This is the output shaft of a quarter-turn actuator. Heights are from the cylinder bore's axis, up positive.

- Valve: an 11 mm square stem to ISO 5211, its corners rounded to 14 mm across, enters from below; the body's underside is at -37.7. Buyers may want it in 45° steps.
- Lower end: a 22 mm hole, sealed by an 18.5 × 2 O-ring. The bush bore is 19.1 mm from -18.5 to -29.25.
- Yoke: a 12 mm disc, bore 17, centred on 0 and already in place. An 8 mm spring pin through both carries the torque, and lies along the cylinder when closed.
- Upper end: a bush for 16 mm from 6.25 to 27.5, then an O-ring. A 16 mm circlip's underside is at 34.0.
- Top: VDI/VDE 3845, ending at 52.7, with 10 mm flats, a 4 mm slot across the cylinder and M6.

The shaft goes in from below. A jam gives 65 N m, and air pushes it down with 150 N. Make 6,000 a year for damp rooms.

Because the shaft enters from below, its diameters grow downward: 15.96, 16.96 at the yoke, 18.96 at the lower journal and 21.5 at the collar. All are turned in one chucking, so they run true. Stainless 303 machines well and resists the damp.

The socket is a double square, 11 mm across flats and 13 mm deep, so a stem fits every 45°. Its corners are cut back to 15 mm. The lower O-ring groove, 18.8 mm across, lies over the socket and leaves 1.9 mm of wall. As a tube it sees 65,000 × 9.4 / 7,290 = 84 MPa.

The cross hole is weaker: 65,000 / (π × 17³/16 − 8 × 17²/6) = 112 MPa, before the local rise at its edge. The shaft is therefore cut from cold-drawn bar. A cone at the socket's mouth leads the stem in.

CAD program (CadQuery, mm):

```python
"""Shaft."""

from math import radians, sqrt, tan
import cadquery as cq

NEAR_SIDE = 32.7  # from the bore's axis up to the body's top
FAR_SIDE = 37.7  # from the bore's axis down to the body's underside
SEAT_D = 22
SPOT_DEPTH = 0.4
COUNTERSINK, LEAD_IN = 0.3, 0.5  # a side: at the mouths of small holes, and of bores
SOCKET_AF, SOCKET_CORNERS, SOCKET_DEPTH = 11, 15, 13
SOCKET_PILOT, SOCKET_PILOT_DEPTH, SOCKET_MOUTH, SOCKET_CONE = 11.5, 15.5, 16.5, 118
YOKE_BORE = 17
LOCK_PIN_D = 8
SHAFT_D, SHAFT_PLAY = 16, 0.04
SHAFT_TOP = NEAR_SIDE + 20
HEAD_D, HEAD_AF, HEAD_LENGTH, HEAD_CONE, HEAD_CHAMFER = 14.5, 10, 13, 1, 0.8
DRIVE_SLOT, HEAD_TAP = 4, 12
SHAFT_FOOT = -FAR_SIDE + 0.2
COLLAR_D, COLLAR_TOP, JOURNAL_D, JOURNAL_TOP = 21.5, -29.5, 19, -19
YOKE_SEAT_TOP, YOKE_SEAT_LEAD = 5.2, 0.9
LOWER_GLAND_D = 18.8
LOWER_GLAND_WIDTH = 2.6
LOWER_SEAL_Z = -32.4
RING_THICK = 1.2
WASHER_THICK = 0.5
RING_Z = NEAR_SIDE - SPOT_DEPTH
CLIP_Z = RING_Z + RING_THICK + WASHER_THICK
CLIP_THICK, CLIP_GROOVE_D, CLIP_GROOVE_WIDTH = 1, 15.2, 1.1  # DIN 471, for a shaft of 16


def slope(angle):
    return tan(radians(angle))


COARSE = {5: 0.8, 6: 1}


def turned(corners):
    """The solid of revolution about z of an outline in (radius, z)."""
    return cq.Workplane("XZ").polyline(corners).close().revolve(360, (0, 0), (0, 1))


def tapped_hole(d, depth, point=140):
    """A countersunk blind thread below z = 0, with the tap drill's run-on and point."""
    core, floor = (d - COARSE[d]) / 2, -depth - 2 * COARSE[d]
    return turned([(0, 0), (d / 2 + COUNTERSINK, 0), (d / 2, -COUNTERSINK), (d / 2, -depth), (core, -depth), (core, floor), (0, floor - core / slope(point / 2))])


def square_socket():
    """ISO 5211 double square, with its corners cut back."""
    square = (
        cq.Workplane("XY", origin=(0, 0, SHAFT_FOOT))
        .rect(SOCKET_AF, SOCKET_AF)
        .extrude(SOCKET_DEPTH)
        .edges("|Z")
        .chamfer(SOCKET_AF - SOCKET_CORNERS / sqrt(2))
    )
    return square.union(square.rotate((0, 0, 0), (0, 0, 1), 45))


def shaft_profile():
    """The turned outside, in (radius, z) from the foot up."""
    collar, journal, r, head = COLLAR_D / 2, (JOURNAL_D - SHAFT_PLAY) / 2, (SHAFT_D - SHAFT_PLAY) / 2, HEAD_D / 2
    seat, head_z = (YOKE_BORE - SHAFT_PLAY) / 2, SHAFT_TOP - HEAD_LENGTH
    return [
        (collar - 0.5, SHAFT_FOOT), (collar, SHAFT_FOOT + 0.5), (collar, COLLAR_TOP - 0.3), (collar - 0.3, COLLAR_TOP), (journal, COLLAR_TOP), (journal, JOURNAL_TOP),
        (seat, JOURNAL_TOP + journal - seat), (seat, YOKE_SEAT_TOP), (r, YOKE_SEAT_TOP + YOKE_SEAT_LEAD),
        (r, head_z - HEAD_CONE), (head, head_z), (head, SHAFT_TOP - HEAD_CHAMFER), (head - HEAD_CHAMFER, SHAFT_TOP)]


SHAFT_GROOVES = [  # diameter, lower flank and width
    (LOWER_GLAND_D, LOWER_SEAL_Z - LOWER_GLAND_WIDTH / 2, LOWER_GLAND_WIDTH),
    (CLIP_GROOVE_D, CLIP_Z + CLIP_THICK - CLIP_GROOVE_WIDTH, CLIP_GROOVE_WIDTH),
]

shaft = turned([(0, SHAFT_FOOT), *shaft_profile(), (0, SHAFT_TOP)])
for d, z, width in SHAFT_GROOVES:
    shaft = shaft.cut(cq.Workplane("XY", origin=(0, 0, z)).circle(SEAT_D).circle(d / 2).extrude(width))

pilot_r, pilot_top = SOCKET_PILOT / 2, SHAFT_FOOT + SOCKET_PILOT_DEPTH
cone = (SOCKET_MOUTH / 2 - pilot_r) / slope(SOCKET_CONE / 2)  # leads the valve's stem in
pilot = turned([(0, SHAFT_FOOT), (SOCKET_MOUTH / 2, SHAFT_FOOT), (pilot_r, SHAFT_FOOT + cone), (pilot_r, pilot_top), (0, pilot_top + pilot_r * slope(20))])
thread = tapped_hole(6, HEAD_TAP).translate((0, 0, SHAFT_TOP))

top = cq.Workplane("XY", origin=(0, 0, SHAFT_TOP))
drive_slot = top.rect(SHAFT_D, DRIVE_SLOT).extrude(-DRIVE_SLOT)
flat_y = (HEAD_AF + SHAFT_D) / 2
flats = top.pushPoints([(0, -flat_y), (0, flat_y)]).rect(SHAFT_D, SHAFT_D).extrude(-HEAD_LENGTH)

result = (
    shaft.cut(pilot)
    .cut(square_socket())
    .cut(thread)
    .cut(drive_slot)
    .cut(flats)
    .copyWorkplane(cq.Workplane("XZ", origin=(0, -YOKE_BORE / 2, 0)))
    .cskHole(LOCK_PIN_D, LOCK_PIN_D + 2 * LEAD_IN, 90, depth=2 * YOKE_BORE)
)
```
